We need a propeller for the small thrusters of a school's pool robot, 300 a year. A brushed motor drives it directly, rated at 6 mN m, with a free speed of 5,400 rpm and about 16 mN m when stalled. It must run continuously within that rating, push about 1 N standing still, and work equally well in both directions.

It sits on a 5 mm shaft, against a shoulder from which an M3 thread stands out 14.5 mm. The shoulder is 16 mm ahead of the thruster's nose, and the nearest frame pipe is 37 mm from the shaft's axis. It runs in chlorinated fresh water, and pupils will jam it and fit new ones.

Torque sets the size. With 42 mm diameter and a fine 15 mm pitch I estimate a torque coefficient of 0.009, so at 3,700 rpm it takes 0.009 x 1000 x 61.7² x 0.042⁵ = 4.5 mN m. Thrust comes to about 1.1 N. Stock boat propellers are too coarse for this motor, so I print it in PA12, lying flat.

There are two blades. Their section is a symmetrical lens, faired to a 0.15 mm radius at both edges, so ahead and astern are alike. They thin from 1.8 mm at the root to 0.6 at the tip. The tip clears the frame pipe by 16 mm.

A plain bore could slip when the motor reverses. The 8.5 mm hub therefore has a hexagonal pocket, 5.7 mm across flats and 2.4 deep, in which an M3 nut keys it. The hub is 9 mm long, which leaves 5.5 mm of thread for a lock nut to jam the first one.

The part in build123d (millimetres):

```python
"""Propeller. The drive nut lies in a pocket and keys the hub; the lock nut jams it on the thread for both ways of turning."""

import math
from build123d import *

M3_NUT_H = 2.4
PROP_D, BLADES = 42, 2
PROP_PITCH = 15  # fine, to suit the motor
HUB_D, HUB_L, HUB_BORE, HUB_POCKET_AF = 8.5, 9, 3.2, 5.7
BLADE_ROWS = [(3, 2.5, 1.8), (5, 3.4, 1.8), (9, 6, 1.6), (13, 7.4, 1.3), (17, 7, 1.1), (19, 5.5, 1), (20.3, 3.4, 0.9), (PROP_D / 2, 1, 0.6)]
BLADE_EDGE_R = 0.15
BLADE_ROOT = 5.5  # inside this radius the blade twists no further
SIDES = ENDS = (-1, 1)
LOW = (Align.CENTER, Align.CENTER, Align.MIN)


def sin(degrees):
    return math.sin(math.radians(degrees))


def cos(degrees):
    return math.cos(math.radians(degrees))


def blade_section(radius, half_width, thickness):
    """Two arcs between two rounded edges, set at the pitch angle of that radius."""
    angle = math.degrees(math.atan(PROP_PITCH / (2 * math.pi * max(radius, BLADE_ROOT))))
    edge = BLADE_EDGE_R
    half = half_width / cos(angle) - edge
    with BuildSketch(Plane((radius, 0, HUB_L / 2), x_dir=(0, cos(angle), -sin(angle)), z_dir=(1, 0, 0))) as section:
        with BuildLine():
            for way in SIDES:
                ThreePointArc((-way * half, way * edge), (0, way * thickness / 2), (way * half, way * edge))
                ThreePointArc((way * half, way * edge), (way * (half + edge), 0), (way * half, -way * edge))
        make_face()
    return section.sketch


def blade():
    """One left-handed blade along +x."""
    sections = [blade_section(*row) for row in BLADE_ROWS]
    with BuildPart() as part:
        loft(sections)
    return part.part


one = blade()
with BuildPart() as part:
    Cylinder(HUB_D / 2, HUB_L, align=LOW)
    for k in range(BLADES):
        add(one.rotate(Axis.Z, 360 * k / BLADES))
    Cylinder(HUB_BORE / 2, HUB_L, align=LOW, mode=Mode.SUBTRACT)
    with BuildSketch(Plane.XY.offset(HUB_L)):
        RegularPolygon(HUB_POCKET_AF / 2, 6, major_radius=False)
    extrude(amount=-M3_NUT_H, mode=Mode.SUBTRACT)

result = part.part
```
